Boxes of cartridges ride on an open wagon deck, and a tube rail along each side keeps them there. This part holds the rail above the deck's edge.

Requirements, measured from the deck's rear outer corner at the top of its edge:
- The deck edge below is 3 mm wide and runs the full length.
- The rail is an 18 mm tube with its axis 112 mm up. It runs level for 487 mm from the corner, then slopes down.
- The support may stand anywhere in the first 570 mm.
- A shifting load can push the rail outward with 150 N, spread along its length. This is a third of the 45 kg carried.
- Light, open to view, and easy to hose clean.
- 2,000 a year, used outdoors.

A row of separate posts would have to be located one by one. A single zigzag cut from 3 mm plate places all its legs at once, and its thickness matches the deck edge it is welded to.

It is 103 mm high, which fills the space from the edge to the underside of the tube. Five sloping legs, each 26 mm wide measured along the deck, step 96 mm at a time and meet the edge at three feet.

The sideways push is the hard case, because the plate is thin that way. 150 N at 112 mm gives 16.8 N m. Three feet of 26 × 3 mm have a section modulus of 117 mm³, so the stress is 144 MPa, below the 235 MPa yield of the steel.

Laser cutting needs no tooling, and the part stays flat.

CAD program (CadQuery, mm):

```python
"""Side zigzag, drawn flat: x runs along the deck edge, away from the rear corner, and x = 0 stands 28 mm from that corner; y is the height above the edge, z the thickness."""

import cadquery as cq

DECK_Z = 513
RIM_H = 45
RIM_T = 3
RAIL_D = 18
RAIL_Z = 670
ZIG_STEP = 96
ZIG_W = 26
ZIG_H = RAIL_Z - RAIL_D / 2 - DECK_Z - RIM_H

legs = 5

result = cq.Workplane("XY")
for k in range(legs):
    top, foot = ((k + k % 2) * ZIG_STEP, (k + 1 - k % 2) * ZIG_STEP)
    result = (
        result.polyline([(top - ZIG_W / 2, ZIG_H), (top + ZIG_W / 2, ZIG_H), (foot + ZIG_W / 2, 0), (foot - ZIG_W / 2, 0)])
        .close()
        .extrude(RIM_T)
    )
```
